A robot's head turns and nods on this part. Below is a spindle's 44 mm flange with a 19 mm pilot, 1.5 high, and M3 threads at ±8 mm across and ±16 fore and aft. The nod axis runs crosswise, 38 mm above the flange. On it a servo offers a 20 mm disc at +20.7 mm, with a 5.9 mm pilot and four M3 threads on a 14 mm circle, and a 19.94 mm journal from −18.3 to −24.8. Nodding covers ±20° with 4.4 N m at most; the head's plates, 13 mm before and behind the axis, start 14 mm above it and reach 25 mm to each side. Turning covers ±60°, between fixed 6 mm pins at ±28 mm across, 3 mm high. Both need end stops just outside their range. A cover of 37.5 mm inner radius surrounds it all, held by M3 screws 25 mm fore and aft. Make 100 a year.

One sheet can carry both axes and their stops: 3 mm mild steel, laser-cut, bent into a U, reamed in line, tapped and plated.

The legs stand 41.4 mm apart inside. One is screwed to the servo's disc and centred by its pilot. The other has only a 20 mm bore, in which the journal floats, so an error in the bends does not squeeze the servo.

The base has a tongue to the front and one to the back, 17.7 mm wide. Their flanks meet the pins at 65°, since 28 × cos 65° = 8.85 + 3. The tongues also take the cover's screws.

The driven leg ends in a finger, 26 mm above the nod axis and 6.6 mm wide at its tip. It meets the head's plates at about 22°. The servo's peak presses it with 4.4/0.026 = 169 N, which bends it with some 29 MPa where it leaves the leg's round end.

CAD program (OpenSCAD, mm):

```openscad
// Neck yoke. One leg takes the servo's horn by its pilot and ends in the stop finger; the other is the bearing in which the journal floats.

$fn = 96;

STOP_PIN = [6, 30];
SERVO = [46, 26, 30];
HORN_D = 20;
HORN_T = 4;
HORN_PCD = 14;
SERVO_SPAN = SERVO[2] + 2 * HORN_T + 1;
HORN_PILOT = 6;
NECK_PIN_R = 28;
NECK_STOP = 65;  // the yoke's tongues meet two pins 5 degrees beyond the range
YOKE_Z = 1226;
YOKE_T = 3;
YOKE_HOLES = [16, 32];
SLEEVE_HOLES = 50;
YOKE_PILOT = 19;
YOKE_GAP = SERVO_SPAN + 2.4;
PITCH_FINGER = [26, 3.3];
PITCH_Z = 1264;
CLEARANCE = 3.4;  // for M3

x = YOKE_GAP / 2 - YOKE_T;
height = PITCH_Z - YOKE_Z;
tongue = round(10 * (2 * NECK_PIN_R * cos(NECK_STOP) - STOP_PIN[0])) / 10;
reach = PITCH_FINGER[0];
r = PITCH_FINGER[1];
leg_width = 18;
corner = 8;
eps = 0.1;

function arc(centre, radius, from, to) =
    let (n = $fn / 4)
    [for (k = [0 : n]) let (a = from + (to - from) * k / n) centre + radius * [cos(a), sin(a)]];

module base() {
    offset(r = corner) square([2 * x - 2 * corner, 42 - 2 * corner], center = true);
    hull()
        for (way = [-1, 1])
            translate([0, way * SLEEVE_HOLES / 2]) circle(d = tongue);
}

module base_holes() {
    circle(d = YOKE_PILOT + 0.2);
    for (i = [-1, 1], j = [-1, 1])
        translate([i * YOKE_HOLES[0] / 2, j * YOKE_HOLES[1] / 2]) circle(d = CLEARANCE);
    for (way = [-1, 1])
        translate([0, way * SLEEVE_HOLES / 2]) circle(d = 3);
}

// The sheet from the middle of the base, round the bend and up to the pitch axis.
module bent_strip() {
    rotate([90, 0, 0])
        linear_extrude(leg_width, center = true)
            polygon(concat(
                [[0, 0]],
                arc([x, 2 * YOKE_T], 2 * YOKE_T, -90, 0),
                [[x + 2 * YOKE_T, height], [x + YOKE_T, height]],
                arc([x, 2 * YOKE_T], YOKE_T, 0, -90),
                [[0, YOKE_T]]
            ));
}

module head() {
    translate([0, height]) circle(HORN_D / 2 + 4);
}

module stop_finger() {
    translate([0, height]) {
        polygon([[-leg_width / 2, 0], [leg_width / 2, 0], [r, reach], [-r, reach]]);
        translate([0, reach]) circle(r);
    }
}

module leg(stop = false) {
    bent_strip();
    translate([x + YOKE_T, 0, 0])
        rotate([90, 0, 90])
            linear_extrude(YOKE_T) {
                head();
                if (stop) stop_finger();
            }
}

difference() {
    union() {
        linear_extrude(YOKE_T) base();
        leg(stop = true);
        mirror([1, 0, 0]) leg();
    }
    translate([0, 0, -eps]) linear_extrude(YOKE_T + 2 * eps) base_holes();
    translate([0, 0, height]) {
        rotate([0, 90, 0]) cylinder(d = HORN_PILOT, h = 30);
        rotate([0, -90, 0]) cylinder(d = HORN_D, h = 30);
        for (a = [45 : 90 : 315])
            translate([0, HORN_PCD / 2 * cos(a), HORN_PCD / 2 * sin(a)])
                rotate([0, 90, 0]) cylinder(d = CLEARANCE, h = 30);
    }
}
```
